A spring-and-damper strut in a delivery robot's suspension has an eye at each end, 10 mm wide and 14 mm across, and this part carries one eye beside a flat metal face. The eye's axis must lie 10 mm from that face, on a bought shoulder screw whose 8 mm shoulder is 10 mm long and whose M6 thread is 11 mm long; the face offers two M5 threads, 20 mm apart, in a line square to the eye's axis and 11 mm from the eye's mid-plane. When a wheel drops off a sill at 50 mm/s the damper pulls with 8 N s/mm × 50 = 400 N; the place is dry and indoors, and 8,000 are needed a year.

A plain block does this job, so I saw it from 12 × 32 mm aluminium flat bar, 18 mm long, and drill the rest in a jig. No face needs milling.

The 12 mm thickness takes the whole 11 mm of M6 thread, about twice its diameter, which suits aluminium. It also puts the block's middle 5 + 6 = 11 mm from the eye's mid-plane, right over the M5 threads.

Two 5.5 mm holes, 20 mm apart, run the full height on either side of the M6 hole and leave 4.2 mm of metal to it. The height of 18 mm leaves 5 mm above that hole.

The pull acts beside the screws, so the block tries to tip about its far edge: 400 × 17/6 = 1,130 N, shared by two M5 screws. That is well within what they clamp with.

The part in CadQuery (millimetres):

```python
"""Strut lug. It takes the shoulder screw that a strut's eye turns on."""

import cadquery as cq

CLEAR = {3: 3.4, 4: 4.5, 5: 5.5, 6: 6.6, 8: 9}  # clearance holes
STRUT_LUG = (12, 32, 18)
STRUT_EYE = 10
STRUT_SCREWS = 20

lug = (
    cq.Workplane("XY")
    .box(*STRUT_LUG, centered=(True, True, False))
    .faces(">Z")
    .workplane(origin=(0, 0, 0))
    .pushPoints([(0, -STRUT_SCREWS / 2), (0, STRUT_SCREWS / 2)])
    .hole(CLEAR[5])
    .faces(">X")
    .workplane(origin=(0, 0, STRUT_EYE))
    .hole(6)  # M6
)

result = lug
```
